- The body of a servo motor: grips the stator, joins two end shields and sheds about 80 W of winding heat.
- Datum: front end and shaft axis; y up, z back.
- Stator: steel, 159.7 mm outside, z 20 to 70, 28.7 N m peak; 105 °C when this part is at 85 °C. A 4 × 12 mm pin from the top at z 64 locks it.
- End shields at z 0 and 94: spigots 158 and 160 h7, 8 mm long, with O-rings.
- Four M10 tie bolts at (80.5, 47) and quarter turns.
- Mounting bolts M12 with 20 mm washers at (±70.7, ±70.7), reached from behind.
- On top: a sealed box, 57.5 × 45, z 36 to 93.5; its M3 screws are 31.75 apart about z 68. Inside it, a 13 mm lead passage at z 78 and an M4 earth screw at z 45.
- Room: 180 mm square. Coolant outside. 8,000 a year.

Every outside feature can run the full length, so I extrude 6063-T6 and saw it to 94 mm.

- **Cooling:** two sides carry 15 fins each, 2 mm at the tip. They are shallow over the two tie bolts that run behind them, which need metal round them.
- **Bolt access:** each corner is cut back to about 10 mm from the mounting bolt's centre, just clear of its washer.
- **Bore:** 158, 159.6 and 160 mm, rising towards the back, so one chucking cuts all three fits. The first step, at z 20, stops the stator.
- **Grip:** the seat is at least 0.10 mm smaller than the stator. At running heat the frame outgrows the steel by 0.08 mm, so some grip remains, and the pin is there beyond that.
- **Top:** a smooth 52 mm wide land takes the box. The M3 and M4 holes are blind; the lead and pin holes go through, but under the box's seal.
- **Seals:** both mouths are tapered to let the O-rings in.

CAD program (build123d, mm):

```python
"""Frame. z = 0 is its front end; places named ..._AT count from the motor's mounting face, 20 in front of that."""

import math
from build123d import *

QUARTERS = (0, 90, 180, 270)
CLEARANCE = {3: 3.4, 5: 5.5, 10: 11}
SEAL_LEAD = (0.6, 1.6)
FRAME_AT, FRAME_L, FRAME_HALF = 20, 94, 89.5
SHOULDER, RECESS = 54.5, (69, 58)  # where a side ends, and the foot of the corner recess
FINS = (0, 6.7, 13.7, 21.2, 29, 37, 45.3, 53.5)  # from the middle of a side; the deeper ones stand further apart
FIN_TIP, FIN_TAPER, FIN_ROOT_R, SHORT_FIN = 2, 1.5, 85, 1.6
LAND_HALF, SLOT_W, SLOT_H = 26, 3.5, 2.5  # the smooth land on top, between two slots
FLUTE_PITCH, FLUTE_R, FLUTE_DEPTH, FLUTES_FROM = 1.35, 0.55, 0.35, 32
FLUTES_SHOULDER, FLUTES_FLANK, FLUTES_FOOT = 12, 14, 10  # on top, and in a corner recess
FRAME_VOID = ((36, 84), (36, 77), (52, 67.5), (54, 68.5), (51.5, 84))  # in the shoulders without a bolt
TIE = (80.5, 47)  # one tie bolt; the others follow at quarter turns
FRONT_REGISTER, STATOR_SEAT_D, REAR_REGISTER, BORE_STOCK = 158, 159.6, 160, 1.2  # one stepped bore, cut from the back
LEAD_HOLE_AT, LEAD_HOLE_D, EARTH_AT = 98, 13, 65
BOX_TAP_DEPTH, EARTH_TAP_DEPTH = 8.4, 6.3
POWER_AT = 88
POWER = dict(flange=41.3, gasket=42.8, holes=31.75, thread=34.9, bore=31, tail=31.8, panel=33, pin=3.6, pin_top=19)
SHEETS = 100
SHEET_T = 0.5
STACK_AT = 40
STACK_L = SHEETS * SHEET_T
STATOR_PIN_AT = 84
STATOR_PIN_D = 4
STATOR_PIN_L = 12
STATOR_PIN_HOLE = STATOR_PIN_D - 0.02  # 4 P7, for a press on the m6 pin


def polar(radius, angle):
    return (radius * math.cos(math.radians(angle)), radius * math.sin(math.radians(angle)))


def turned(point, angle):
    c, s = polar(1, angle)
    return (point[0] * c - point[1] * s, point[0] * s + point[1] * c)


TIES = [turned(TIE, a) for a in QUARTERS]
POWER_SCREWS = [turned((POWER["holes"] / 2,) * 2, a) for a in QUARTERS]


def half_section(*points):
    """The face to revolve about z, from corners as radius, z."""
    with BuildSketch(Plane.XZ) as section:
        with BuildLine():
            Polyline(*points, close=True)
        make_face()
    return section.sketch


def fin_gaps():
    """The gaps between the fins of one side, as corners; over the tie bolt they are shallow."""
    fins, gaps = sorted({s * f for f in FINS for s in (1, -1)}), []
    for low, high in zip(fins, fins[1:]):
        middle = (low + high) / 2
        root = FRAME_HALF - SHORT_FIN if abs(middle - TIE[1]) < 6 else math.sqrt(FIN_ROOT_R**2 - middle**2)
        lean = (FRAME_HALF - root) * math.tan(math.radians(FIN_TAPER))
        low, high = low + FIN_TIP / 2, high - FIN_TIP / 2
        gaps.append([(FRAME_HALF, low), (root, low + lean), (root, high - lean), (FRAME_HALF, high)])
    return gaps


def flutes(start, end, count):
    """Centres of the flutes on the face from start to end, which has the metal on its left."""
    along = (Vector(end) - Vector(start)).normalized()
    middle = (Vector(start) + Vector(end)) / 2 + Vector(along.Y, -along.X) * (FLUTE_R - FLUTE_DEPTH)
    return [tuple(middle + along * FLUTE_PITCH * (k - (count - 1) / 2))[:2] for k in range(count)]


def frame_section():
    """The extruded section, with stock in its bore."""
    a, b = RECESS
    recess = [(FRAME_HALF, SHOULDER), (a, b), (b, a), (SHOULDER, FRAME_HALF)]
    side = [p for gap in fin_gaps() for p in gap]
    near, far, floor = LAND_HALF, LAND_HALF + SLOT_W, FRAME_HALF - SLOT_H
    slot = [(far, FRAME_HALF), (far, floor), (near, floor), (near, FRAME_HALF)]
    half = side + recess + slot + [(-x, y) for x, y in slot[::-1]] + [turned(p, 90) for p in recess]
    corner = flutes(*recess[:2], FLUTES_FLANK) + flutes(*recess[1:3], FLUTES_FOOT) + flutes(*recess[2:], FLUTES_FLANK)
    shoulder = [(s * (FLUTES_FROM + FLUTE_PITCH * k), FRAME_HALF + FLUTE_R - FLUTE_DEPTH) for s in (1, -1) for k in range(FLUTES_SHOULDER)]
    with BuildSketch() as section:
        Polygon(*[turned(p, angle) for angle in (0, 180) for p in half], align=None)
        fillet(section.vertices(), 0.7)
        with Locations([turned(p, angle) for angle in QUARTERS for p in corner] + [turned(p, angle) for angle in (0, 180) for p in shoulder]):
            Circle(FLUTE_R, mode=Mode.SUBTRACT)
        Circle(FRONT_REGISTER / 2 - BORE_STOCK, mode=Mode.SUBTRACT)
        with Locations(TIES):
            Circle(CLEARANCE[10] / 2, mode=Mode.SUBTRACT)
        with BuildSketch(mode=Mode.SUBTRACT) as voids:
            for angle in (0, 180):
                Polygon(*[turned(p, angle) for p in FRAME_VOID], align=None)
            fillet(voids.vertices(), 1)
    return section.sketch


def frame_bore():
    """The turned bore from front to back, as radius, z: register, the stator's shoulder and seat, register."""
    front, seat, rear, (flare, lead) = FRONT_REGISTER / 2, STATOR_SEAT_D / 2, REAR_REGISTER / 2, SEAL_LEAD
    shoulder, end = STACK_AT - FRAME_AT, STACK_AT + STACK_L - FRAME_AT
    return [(front + flare, 0), (front, lead), (front, shoulder), (seat, shoulder), (seat, end), (rear, end + 0.7), (rear, FRAME_L - lead), (rear + flare, FRAME_L)]


top = Plane((0, FRAME_HALF, -FRAME_AT), x_dir=(0, 0, 1), z_dir=(0, 1, 0))  # x: behind the mounting face
with BuildPart() as frame:
    extrude(frame_section(), FRAME_L)
    revolve(half_section((0, 0), *frame_bore(), (0, FRAME_L)), Axis.Z, mode=Mode.SUBTRACT)
    with Locations(top):
        with Locations((LEAD_HOLE_AT, 0)):
            Hole(LEAD_HOLE_D / 2, 20)
        with Locations([(POWER_AT + x, y) for x, y in POWER_SCREWS]):
            Hole(3 / 2, BOX_TAP_DEPTH)
        with Locations((EARTH_AT, 0)):
            Hole(4 / 2, EARTH_TAP_DEPTH)
        with Locations((STATOR_PIN_AT, 0)):
            Hole(STATOR_PIN_HOLE / 2, STATOR_PIN_L)

result = frame.part
```
